Each wheel of an off-road carrier needs a live axle through the hull's side, the datum here, outward positive. A ball bearing of 30 mm bore carries it from -244 to -202 mm. Sprockets occupy -198 to -49 mm. Two taper bearings of 40 mm bore stand at 23 to 42 and 138 to 157 mm; an M40 x 1.5 nut at -14 to -5 mm sets them through a sleeve, against a 4 mm ring behind the outer one. A seal runs on 52 mm at 164 to 172 mm. A wheel hub of 50 mm bore is welded on from 178 to 212 mm. Torque reaches 2.03 kN m, chain pull 26 kN near -133 mm, and side force 5.3 kN at 381 mm radius. Yearly need: 400.

The chain pull bends the axle by about 1.5 kN m between its bearings. With the torque added, the spline's 32 mm root sees roughly 700 MPa, more than heat-treated 42CrMo4 of this size yields at. So the axle, once turned and hobbed, is induction hardened from its inner end to past the bearing shoulder, which puts the hard skin where the stress peaks. The welded end stays soft only if it is preheated to about 300 °C for welding and tempered at about 550 °C straight after: 42CrMo4 hardens beside any seam and, welded cold, can crack. The hub is welded on before the skin is hardened, since that heat would soften the skin.

A 24-tooth spline of module 1.5 lets sprockets slide on. Its tips are turned to 38 mm, so the nut's 38.4 mm core passes over them. The neck where the hob runs out is 32 mm, with R4 corners.

The bearing seat is 40.015 mm at the outer cone, for a tight fit, and 39.98 mm at the inner one, which the nut must slide. An R3 fillet leads into the 52 mm shoulder. The hub seat ends in a 7 mm weld bevel.

CAD program (CadQuery, mm):

```python
"""Axle."""

import math
import cadquery as cq

WALL_X = 551
HUB_BACK = 178
HUB_END = 212
HUB_BORE = 50
HUB_BEVEL = 7  # weld groove at the hub's outer side
TAPER_D = 40
TAPER_W = 19
CUP_SEATS = (42, 138)
SEAL_LAND = 52
SHOULDER_R = 3
SHOULDER_RING = 4
SPLINE_M = 1.5
SPLINE_Z = 24
NECK_R = 4
NECK_FLANK = 5
STEP_R = 2
SPLINE_ANGLE = 25
SPLINE_OD = 38  # the axle's spline is topped, so that the locknut's thread, 38.4 in its core, passes over it
STACK_X = 353
AXLE_END, SPLINE_END, THREAD_FROM, THREAD_TO = -248, -46, -16, -1
NJ206 = (30, 62, 16)
TIGHT = 0.015
JOURNAL_40 = TAPER_D + TIGHT
SLIDE_30 = NJ206[0] - 0.02
SLIDE_40 = TAPER_D - 0.02


def polar(r, angle):
    return r * math.cos(math.radians(angle)), r * math.sin(math.radians(angle))


def cut_teeth(module, teeth, length, z, backlash, pressure, tip=1.05, root=1.25):
    """What the hob takes from a blank: a ring around involute teeth, one of them on +x."""
    pitch = module * teeth / 2
    base, low, high = pitch * math.cos(math.radians(pressure)), pitch - root * module, pitch + tip * module

    def involute(r):
        return math.tan(math.acos(base / r)) - math.acos(base / r)

    def half(r):
        return math.degrees((math.pi * module / 2 - backlash) / 2 / pitch + involute(pitch) - involute(r))

    start = max(low, base)
    middle = start + 0.4 * (high - start)
    edge, step = half(start), 360 / teeth

    ring = cq.Workplane("XY", origin=(0, 0, z)).circle(module * (teeth / 2 + 2)).moveTo(*polar(low, -edge))
    for k in range(teeth):
        at = step * k
        ring = (
            ring.lineTo(*polar(start, at - edge))
            .threePointArc(polar(middle, at - half(middle)), polar(high, at - half(high)))
            .threePointArc(polar(high, at), polar(high, at + half(high)))
            .threePointArc(polar(middle, at + half(middle)), polar(start, at + edge))
            .lineTo(*polar(low, at + edge))
            .threePointArc(polar(low, at + step / 2), polar(low, at + step - edge))
        )
    return ring.close().extrude(length)


SPLINE_NECK = SPLINE_M * (SPLINE_Z - 2) - 1  # diameter of the neck that the hob runs out into
SPLINE_FROM, CONE_FROM, SHOULDER_AT = STACK_X - WALL_X, CUP_SEATS[1] - 4, CUP_SEATS[1] + TAPER_W + SHOULDER_RING
HUB_R = HUB_BORE / 2 - 0.05

blank = (
    cq.Workplane("XZ")
    .moveTo(0, AXLE_END)
    .lineTo(SLIDE_30 / 2 - 1, AXLE_END)
    .lineTo(SLIDE_30 / 2, AXLE_END + 1)
    .lineTo(SLIDE_30 / 2, SPLINE_FROM - STEP_R)
    .tangentArcPoint((STEP_R, STEP_R))
    .lineTo(SPLINE_OD / 2 - 1.5, SPLINE_FROM)
    .lineTo(SPLINE_OD / 2, SPLINE_FROM + 1.5)
    .lineTo(SPLINE_OD / 2, SPLINE_END + 10)
    .lineTo(TAPER_D / 2, THREAD_FROM - 10)
    .lineTo(TAPER_D / 2, THREAD_TO)
    .lineTo(SLIDE_40 / 2, THREAD_TO + 1)
    .lineTo(SLIDE_40 / 2, CONE_FROM - 1)
    .lineTo(JOURNAL_40 / 2, CONE_FROM)
    .lineTo(JOURNAL_40 / 2, SHOULDER_AT - SHOULDER_R)
    .tangentArcPoint((SHOULDER_R, SHOULDER_R))
    .lineTo(SEAL_LAND / 2 - 0.3, SHOULDER_AT)
    .lineTo(SEAL_LAND / 2, SHOULDER_AT + 0.3)
    .lineTo(SEAL_LAND / 2, HUB_BACK)
    .lineTo(HUB_R, HUB_BACK + 3)
    .lineTo(HUB_R, HUB_END - HUB_BEVEL)
    .lineTo(HUB_R - HUB_BEVEL, HUB_END)
    .lineTo(0, HUB_END)
    .close()
    .revolve(360, (0, 0, 0), (0, 1, 0))
)

# the hob's run-out
start, end, r = SPLINE_END, THREAD_FROM, SPLINE_NECK / 2
reach = NECK_R * math.tan(math.radians(22.5))
slant = reach * math.sqrt(0.5)
neck = (
    cq.Workplane("XZ")
    .moveTo(r + NECK_FLANK, start)
    .lineTo(r + slant, start + NECK_FLANK - slant)
    .tangentArcPoint((-slant, slant + reach))
    .lineTo(r, end - NECK_FLANK - reach)
    .tangentArcPoint((slant, slant + reach))
    .lineTo(r + NECK_FLANK, end)
    .close()
    .revolve(360, (0, 0, 0), (0, 1, 0))
)

low = SPLINE_FROM
high = SPLINE_END + NECK_FLANK + 1
spline = cut_teeth(SPLINE_M, SPLINE_Z, high - low, low, backlash=0.05, pressure=SPLINE_ANGLE)

result = blank.cut(neck).cut(spline)
```
